A drone's spray tank needs a mouth that people can fill from a can, with an opening of at least 90 mm. The tank is rotationally moulded HDPE, 3 mm thick, with a flat deck (the datum) and a 116.2 mm hole in it. The cap has a right-hand inner thread for a 120 mm crest, pitch 6 mm, that can engage from 4 to 22 mm below your lip. When shut, its inner face stops 2.7 mm above the lip and squeezes a foam ring, 118 mm outside and 104 mm inside. Its skirt ends 22.7 mm below the lip and mustn't touch anything. Keep the lip within 40 mm of the deck. The joint to the tank may never leak pesticide; pressure is 0.05 bar at most, but gloved hands wrench the cap. 2,000 a year.

Rotational moulding can't hold a thread or a sealing lip closely enough, so the neck is an injection moulding. Making it of HDPE, like the tank, lets it be spin-welded into the hole: no gasket and no screws to leak.

A 116 mm spigot reaches through the 3 mm wall, and a flange, 125 mm across and 2.2 mm thick, lands on the deck. The lip is 34 mm up, so the cap's skirt ends about 9 mm clear of the flange.

The thread stands 2 mm proud and makes 2.5 turns, from 15 to 30 mm above the deck, inside the cap's reach. It is on the outside, where two jaws of the mould form it, and the core draws out of a plain bore. The wall is 2.6 mm at its foot and, with the core's draft, 3.2 mm under the lip. At the top it turns inward to a 104 mm opening, which gives the foam a flat ring 5 mm wide and stiffens the mouth against a wrenched cap.

CAD program (build123d, mm):

```python
"""Filler neck."""

import math
from functools import cache
from build123d import *

DRAFT = 1
RIDGE_H, RIDGE_TIP, FLANK = 2, 1.2, 30  # the thread's height, its width near the crest, and the slope of its flanks in degrees
TANK_WALL = 3
NOSE_DECK_Z = 47
FILLER_D = 120
FILLER_TOP = 81
FILLER_OPENING = 104
FILLER_PITCH = 6
FILLER_THREAD_Z = 62
FILLER_TURNS = 2.5
NECK_WALL, NECK_FLANGE = 2.6, 2.2  # the neck is a moulding of its own, spin-welded into the tank


def lean(depth, angle):
    return abs(depth) * math.tan(math.radians(angle))


ADD = Mode.ADD


def outline(points, radius=0, inset=0):
    with BuildSketch() as sketch:
        area = sum(a[0] * b[1] - a[1] * b[0] for a, b in zip(points, [*points[1:], points[0]]))
        Polygon(*(points if area > 0 else points[::-1]), align=None)
        if inset:
            offset(amount=-inset, kind=Kind.INTERSECTION)
        if radius:
            fillet(sketch.vertices(), radius)
    return sketch.sketch


def spun(profile, mode=ADD, plane=Plane.XY):
    """A profile of (diameter, height) revolved about the plane's normal."""
    section = Plane(plane.origin, plane.x_dir, -plane.y_dir).location * outline([(d / 2, z) for d, z in profile])
    revolve(section.faces(), Axis(plane.origin, plane.z_dir), mode=mode)


def ridge(root, crest, pitch, turns):
    """A right-hand thread between two diameters, rising along z from the x axis."""
    sunk, shoulder = root / 2 - 0.5, crest / 2 - 0.1
    foot = RIDGE_TIP / 2 + lean(sunk - shoulder, FLANK)
    tooth = outline([(sunk, -foot), (shoulder, -RIDGE_TIP / 2), (crest / 2, 0), (shoulder, RIDGE_TIP / 2), (sunk, foot)])
    with BuildPart() as thread:
        sweep((Plane.XZ * tooth).faces(), Helix(pitch, turns * pitch, root / 2, mode=Mode.PRIVATE), is_frenet=True)
    return thread.part


def make_neck(d, opening, height, pitch, start, turns):
    """Its flange stands on z = 0; the lip at its top carries the seal."""
    root = d - 2 * RIDGE_H
    bore = root - 2 * NECK_WALL
    with BuildPart() as neck:
        spun([(bore, -TANK_WALL), (root - 1, -TANK_WALL), (root, 0.5 - TANK_WALL), (root, 0), (root + 9, 0), (root + 9, NECK_FLANGE - 0.06),
              (root, NECK_FLANGE), (root, height - 1), (root - 2, height), (opening, height), (opening + 0.2, height - NECK_WALL), (bore - 2 * lean(height, DRAFT), height - NECK_WALL)])
        add(Pos(0, 0, start) * ridge(root, d, pitch, turns))
    return neck.part


@cache
def make_filler_neck():
    return make_neck(FILLER_D, FILLER_OPENING, FILLER_TOP - NOSE_DECK_Z, FILLER_PITCH, FILLER_THREAD_Z - NOSE_DECK_Z, FILLER_TURNS)


result = make_filler_neck()
```
